- The moving part of a quarter-turn valve for filtrate under vacuum. It floats between two soft seats and has no bearings.
- Datum: its centre.
- Seats: spherical faces of 5.75 mm radius, touching in a ring from 6.4 to 7.8 mm in diameter round the flow axis, at both ends.
- Chamber: 11.8 mm bore along the flow axis; the ball is slid in this way, past the stem.
- Stem: square to the flow, with a flat tang 2.4 mm thick and 5 mm wide. Its tip is 4.2 mm from the datum. It turns the ball 90 degrees with up to 0.5 N m.
- When shut, the ball must be free to move along the flow onto its seat.
- Passage: 6.4 mm. Water, ethanol, steam at 121 °C.
- 3,000 a year.

The direction of the slot decides whether this valve seals. I mill it square to the bore. In the shut position it then lies along the flow: the ball slides onto the tang during assembly, and later floats against its seat under vacuum.

The slot is 2.5 mm wide for the 2.4 mm tang. Its floor is 4 mm from the centre, between two limits. The seat's ring reaches a radius of 3.9 mm, so a deeper slot would cut into the seal. The tang's tip, at 4.2 mm, needs 0.2 mm of clearance. The tang engages over 1.55 mm at its middle, and 0.8 mm of metal remains between slot and bore.

The ball is turned from 304 to 11.5 mm, bored 6.4 mm to match the passage and faced to 9.2 mm along the bore. It is polished, because any scratch in the sealing ring would leak and wear the soft seats.

CAD program (OpenSCAD, mm):

```openscad
// Ball.

$fn = 96;

BORE = 6.4;  // matches the valve's passage

// the slot is square to the bore: shut, the ball floats onto its seat
BALL_D = 11.5;
BALL_L = 9.2;
SLOT_W = 2.5;
SLOT_FLOOR = 4;

module ball() {
    difference() {
        rotate_extrude()
            intersection() {
                circle(d = BALL_D);
                translate([BORE / 2, -BALL_L / 2])
                    square([BALL_D, BALL_L]);
            }
        translate([0, -SLOT_FLOOR - BALL_D / 2, 0])
            cube([BALL_D, BALL_D, SLOT_W], center = true);
    }
}

ball();
```
